The rear end of a balancing cylinder swings on a pin between two cast lugs. Two equal bushes, one from each side, carry it and keep it centred.

- Pin: 40 mm diameter, hardened and ground, fixed in the lugs.
- Cylinder's end block: steel, 100 mm wide, with a through bore of 48 mm.
- Lugs: machined pads of 60 mm diameter, 152 mm apart, concentric with the pin.
- Grease enters the block's bore at mid-width and must reach both bushes.
- Sideways float of the block between the pads: about 0.4 mm in all.
- Pull of the cylinder: 27 kN in use, shared by the two.
- Slow swinging through about 35°, outdoors-like dust.
- 3,000 a year.

Slow swinging under load with grease suits phosphor bronze on a hardened pin. Each bush is turned from tube and pressed 30 mm into the block with 0.06 mm of interference. Counting only that length, 13.5 kN on 40 × 30 mm is 11 MPa.

The two leave 40 mm free in the middle of the block. Grease collects there and works outwards through both bores.

The gap between block and pad is 26 mm a side. A flange 25.8 mm thick fills it, so the bush is bearing and spacer in one, and the block keeps 0.4 mm of float. The flange's 60 mm diameter matches the pads.

The bore is turned to 40.1 mm, because pressing in closes it by about 0.05 mm and the pin must still turn freely.

CAD program (build123d, mm):

```python
"""Pivot bush."""

import math
from collections import namedtuple
from build123d import *

PITCH = {3: 0.5, 4: 0.7, 5: 0.8, 6: 1, 8: 1.25, 10: 1.5, 12: 1.75, 14: 1.5, 16: 2, 18: 1.5, 20: 1.5, 24: 3, 30: 1, 32: 1.5}  # M14, M18, M20, M30, M32: fine pitches
KEYS = {14: (5, 5, 3), 17: (5, 5, 3), 24: (8, 7, 4), 30: (6, 4, 2.5), 32: (10, 8, 5), 40: (8, 5, 3), 60: (8, 5, 3)}  # DIN 6885, the low form on tubes: width, height, depth in the shaft
CHAMFER = 0.5
LEAD_ANGLE, MILLED_LEAD_ANGLE = 20, 30  # of the lead-ins that seals pass over, DIN 3760 and ISO 5597
BACKLASH = 0.15
PAD_GAP, PAD_R, END_FLOAT = 152, 30, 0.4  # milled pads between the lugs guide the counterbalance sideways
SPLINE_MODULE = 1
SPLINE_L = 14
PIN_D = 40
BUSH_D = 48
BLOCK_W = 100
BUSH_PLAY = 0.1  # pressing the bush in closes it by 0.05
X, Y, Z = Vector(1, 0, 0), Vector(0, 1, 0), Vector(0, 0, 1)


def facing(point, way, across=None):
    """The plane of a face at point that looks toward way."""
    return Plane(point, across or (Y if abs(way.X) > 0.99 else X), way)


def polar(r, angle):
    return r * math.cos(math.radians(angle)), r * math.sin(math.radians(angle))


def corners(w, h, x=0):
    return [(x + a * w / 2, b * h / 2) for a, b in ((1, 1), (-1, 1), (-1, -1), (1, -1))]


def polygon(points):
    return Face(Wire.make_polygon(points))


def profile(points):
    """A half section (radius, height) to revolve about Z."""
    return Plane.XZ * polygon(points)


def outline(circles, grow=0):
    """The tangent outline round circles (x, y, r), anticlockwise; a negative r is a hollow."""
    circles = [(Vector(x, y), r + grow) for x, y, r in circles]
    pairs = list(zip(circles, circles[1:] + circles[:1]))
    normals = [math.degrees(math.atan2((b - a).Y, (b - a).X) - math.acos((r - s) / (b - a).length)) for (a, r), (b, s) in pairs]
    edges = []
    for k, ((a, r), (b, s)) in enumerate(pairs):
        sweep = (normals[k] - normals[k - 1]) % 360 - 360 * (r < 0)
        edges.append(Edge.make_three_point_arc(*(a + Vector(polar(r, normals[k - 1] + sweep * f)) for f in (0, 0.5, 1))))
        edges.append(Edge.make_line(a + Vector(polar(r, normals[k])), b + Vector(polar(s, normals[k]))))
    return Face(Wire(edges))


def annulus(inside, outside, z0, z1):
    return profile([(inside / 2, z0), (outside / 2, z0), (outside / 2, z1), (inside / 2, z1)])


Round = namedtuple("Round", "start outside inside grooves recesses leads", defaults=((), (), (), ()))


def contour(start, steps, sign=1, leads=()):
    """The (radius, z) corners of a row of steps, every sharp edge chamfered; sign is -1 in a bore."""
    points, z0 = [], start
    for k, (d, z1) in enumerate(steps):
        r = d / 2
        drop = [sign * (d - steps[j][0]) / 2 if 0 <= j < len(steps) else CHAMFER for j in (k - 1, k + 1)]
        rises = [next((rise for size, at, rise in leads if at == z and abs(size - d) <= CHAMFER), 0) for z in (z0, z1)]
        (a, run_a), (b, run_b) = ((rise, round(rise / math.tan(math.radians(LEAD_ANGLE)), 1)) if rise else [min(max(v, 0), CHAMFER)] * 2 for v, rise in zip(drop, rises))
        points += [(r - sign * a, z0), (r, z0 + run_a)] if a else [(r, z0)]
        points += [(r, z1 - run_b), (r - sign * b, z1)] if b else [(r, z1)]
        z0 = z1
    return [p for p, q in zip(points, [(-1, 0), *points]) if math.dist(p, q) > 1e-6]


def turn(piece):
    end = piece.outside[-1][1]
    bore = contour(piece.start, piece.inside, -1, piece.leads) if piece.inside else [(0, piece.start), (0, end)]
    revolve(profile(contour(piece.start, piece.outside, 1, piece.leads) + bore[::-1]), Axis.Z)
    for root, z0, z1 in piece.grooves:
        revolve(annulus(root, root + 20, z0, z1), Axis.Z, mode=Mode.SUBTRACT)
    for root, z0, z1 in piece.recesses:
        revolve(annulus(0, root, z0, z1), Axis.Z, mode=Mode.SUBTRACT)


def mouth(cut):
    """Width and depth of a bore's chamfer."""
    return (cut.lead, cut.lead / math.tan(math.radians(MILLED_LEAD_ANGLE))) if cut.lead else (CHAMFER, CHAMFER)


def pilot_hole(cut):
    """Diameter and full depth of the hole that is drilled first."""
    if cut.kind == "tap":
        return cut.d - PITCH[cut.d], cut.depth + 2 * PITCH[cut.d]
    return (cut.d - 0.3, cut.depth + 1) if cut.kind == "ream" else (cut.d, cut.depth)


def drill_point(d):
    return d / 2 * math.tan(math.radians(20)) if d <= 25 else 0


def cutter(cut):
    if cut.kind == "skim":
        return Solid.extrude(polygon(corners(*cut.d)), Z * (cut.depth + 1))
    r = cut.d / 2
    if cut.kind in ("face", "sink"):
        points = [(0, cut.depth + 1), (r, cut.depth + 1), (r, 0), (0, 0)]
    elif cut.kind in ("bore", "lead"):
        points = [(0, 0), (r + mouth(cut)[0], 0), (r, -mouth(cut)[1]), (r, -cut.depth), (0, -cut.depth)]
    else:
        d, depth = pilot_hole(cut)
        points = [(0, 0), (r, 0), (r, -cut.depth), *([(d / 2, -cut.depth), (d / 2, -depth)] if d < cut.d else []), (0, -depth - drill_point(d) * (depth > d))]
    return Solid.revolve(profile(points), 360, Axis.Z)


def machine(cuts):
    for cut in cuts:
        tool = cutter(cut)
        add([cut.plane.location * Pos(*spot) * tool for spot in cut.spots], mode=Mode.SUBTRACT, clean=False)


def keyseat(d, z, length, under=0):
    """The closed seat of a key on the +X side of a shaft along Z."""
    width, depth = KEYS[d][0] - under, KEYS[d][2]
    shape = outline([((width - length) / 2, 0, width / 2), ((length - width) / 2, 0, width / 2)])
    extrude(facing((d / 2 - depth, 0, z), X, Z) * shape, depth + 1, X, mode=Mode.SUBTRACT)


def half_tooth(module, teeth, r, backlash=BACKLASH):
    """Half the angle of a 20 degree involute tooth at radius r."""
    involute = lambda a: math.tan(a) - a
    pitch_r, pressure = module * teeth / 2, math.radians(20)
    flank = math.acos(min(pitch_r * math.cos(pressure) / r, 1))
    return math.degrees((math.pi * module / 2 - backlash) / (2 * pitch_r) + involute(pressure) - involute(flank))


def spur(module, teeth, addendum=1, backlash=BACKLASH):
    root, tip = module * (teeth / 2 + addendum - 2.25), module * (teeth / 2 + addendum)
    flank = [(r, half_tooth(module, teeth, r, backlash)) for r in (root + (tip - root) * k / 6 for k in range(7))]
    edges = []
    for at in (360 * k / teeth for k in range(teeth)):
        up, down = [polar(r, at - a) for r, a in flank], [polar(r, at + a) for r, a in flank[::-1]]
        edges += [Edge.make_spline([Vector(p) for p in up]), Edge.make_three_point_arc(up[-1], polar(tip, at), down[0]), Edge.make_spline([Vector(p) for p in down]),
                  Edge.make_three_point_arc(down[-1], polar(root, at + 180 / teeth), polar(root, at + 360 / teeth - flank[0][1]))]
    return Face(Wire(edges))


def spline_teeth(d):
    return round(d / SPLINE_MODULE) - 2


def spline(d, end, way):
    gaps = Face(Wire.make_circle(d / 2 + 1), [spur(SPLINE_MODULE, spline_teeth(d)).outer_wire()])
    extrude(Pos(0, 0, end) * gaps, SPLINE_L, Z * -way, mode=Mode.SUBTRACT)


BUSH_FLANGE = (PAD_GAP - END_FLOAT - BLOCK_W) / 2
PIVOT_BUSH = Round(-30, [(BUSH_D + 0.06, 0), (2 * PAD_R, BUSH_FLANGE)], [(PIN_D + BUSH_PLAY, BUSH_FLANGE)])
piece = PIVOT_BUSH
cuts = ()
keys = ()
splines = ()

with BuildPart() as part:
    turn(piece)
    machine(cuts)
    for key in keys:
        keyseat(*key)
    for end in splines:
        spline(*end)

result = part.part
```
